- Three of these hold a shelf with a 0.85 kg processor above other electronics on a rover.
- Datum: top of the lower tray.
- Tray: an M4 stud on the column's axis, standing 8 mm high.
- Shelf: 2 mm sheet with a 4.5 mm hole on the same axis, screwed from above.
- Units and cable loops below the shelf need 100 mm of height. The shelf's underside may lie at 160 at most, or the processor meets the cover.
- Bumps: 5 g sideways on about 1 kg, shared by three.
- Dry, under a cover.
- 600 a year.

Each column takes about 1 x 5 x 9.81/3 = 16 N sideways at its top. At a height of 110 mm that is 1.8 N m at the foot. The column's own 0.145 kg adds 7 N at half its height, or 0.4 N m, which makes 2.2 N m. The column is 25 mm thick, and inside its chamfer the foot's edge lies 12 mm from the stud's axis, so about 180 N of clamping force keeps it from rocking. An M4 thread gives far more.

The height of 110 mm leaves 10 mm above the cable loops. I turn the column from 6061-T6 bar, because facing both ends sets the length and makes them square, and the shelf then lies flat on all three.

Both ends have an M4 thread 12 mm deep. The column screws down onto the tray's stud by hand, so nothing has to be reached from below. The edges are chamfered and the surface anodised.

CAD program (OpenSCAD, mm):

```openscad
// Column.

$fn = 96;

THREAD_D = 4;
PITCH = 0.7;
TAP_DRILL = 3.3;
LEAD_IN = 0.5;
COLUMN_D = 25;
COLUMN_H = 110;
COLUMN_TAPPED = 12;

eps = 0.01;

// A turned shaft from z = 0, with a lead-in on both ends.
module turned(d, h, lead = LEAD_IN) {
    r = d / 2;
    rotate_extrude()
        polygon([
            [0, 0], [r - lead, 0], [r, lead],
            [r, h - lead], [r - lead, h], [0, h]
        ]);
}

// A blind thread that runs down from z = 0, with its core hole three pitches deeper.
module tapped_hole(d, depth) {
    core = TAP_DRILL / 2;
    floor_z = -depth - 3 * PITCH;
    rotate_extrude()
        polygon([
            [0, eps], [0, floor_z - core / tan(59)], [core, floor_z],
            [core, -depth], [d / 2, -depth], [d / 2, eps]
        ]);
}

difference() {
    turned(COLUMN_D, COLUMN_H);
    rotate([180, 0, 0])
        tapped_hole(THREAD_D, COLUMN_TAPPED);
    translate([0, 0, COLUMN_H])
        tapped_hole(THREAD_D, COLUMN_TAPPED);
}
```
